Small motor pulleys in our robot arm need an outer flange that also holds them on the shaft. One part must fit both pulleys.

Take the pulley's outer tooth face as z = 0, outward positive. A Ø21.5 hub stands out to z 5.5. The motor shaft ends 0.5 mm inside it, with an M5 thread 12 mm deep. The 16 mm belt runs 1 mm inside the tooth face, and its back reaches Ø41.6 on the larger pulley and Ø27 on the smaller. The next fixed wall is at z 12.

A key carries the torque; the cap only presses the pulley against the shaft's shoulder and stops the belt from walking off. It turns at up to 6000 rpm. Each robot has two: 2,000 a year.

Everything here is round, so the cap is turned from 6061 bar: a shallow cup with a brim.

The cup is Ø28 outside and Ø21.6 inside, and slips over the hub. Its 2.5 mm floor has a 5.5 mm hole for an M5 button screw into the shaft. The floor has to bear on the hub's end and nothing else, so the brim stops 0.2 mm short of the teeth. Because the shaft ends below the hub, the screw's pull goes into the pulley.

The brim is Ø43 and 1.8 mm thick. It stands 0.7 mm above the back of the belt on the larger pulley. Floor and screw head end at z 10.75, which leaves 1.25 mm to the wall. The cap is tumbled and anodised.

CAD program (OpenSCAD, mm):

```openscad
// Pulley cap. The outer flange of a motor's pulley; its floor clamps the pulley to the shaft's shoulder.
//
// z = 0 is the pulley's outer tooth face, as in the brief, but outward is -Z here.

$fn = 96;
eps = 0.01;

CLEAR_5 = 5.5;
LEAD_IN = 0.5;
SHEET = 2;
MOTOR_60_OUT = 30;
SHAFT_SHOULDER = 4;
NARROW_FACE = 18;
MOTOR_RIM_D = 43;
MOTOR_RIM_T = 3;
MOTOR_HUB_D = 21.5;
CAP_D = 28;
CAP_FLOOR = 2.5;
MOTOR_HUB = MOTOR_60_OUT + 0.5 - SHAFT_SHOULDER - MOTOR_RIM_T - NARROW_FACE;

CAP_LENGTH = MOTOR_HUB + CAP_FLOOR;
CAP_BORE = MOTOR_HUB_D + 0.1;
CAP_PLAY = 0.2;

module boss(d, z0, z1) {
    translate([0, 0, z0])
        cylinder(d = d, h = z1 - z0);
}

// The chamfer at the mouth of a bore that opens upward.
module lead_in(d, z, size = LEAD_IN) {
    translate([0, 0, z - size])
        cylinder(d1 = d, d2 = d + 2 * (size + eps), h = size + eps);
}

difference() {
    union() {
        boss(MOTOR_RIM_D, -SHEET, -CAP_PLAY);
        boss(CAP_D, -CAP_LENGTH, -CAP_PLAY);
    }
    boss(CAP_BORE, -MOTOR_HUB, 0);
    lead_in(CAP_BORE, -CAP_PLAY);
    boss(CLEAR_5, -CAP_LENGTH - eps, 0);
}
```
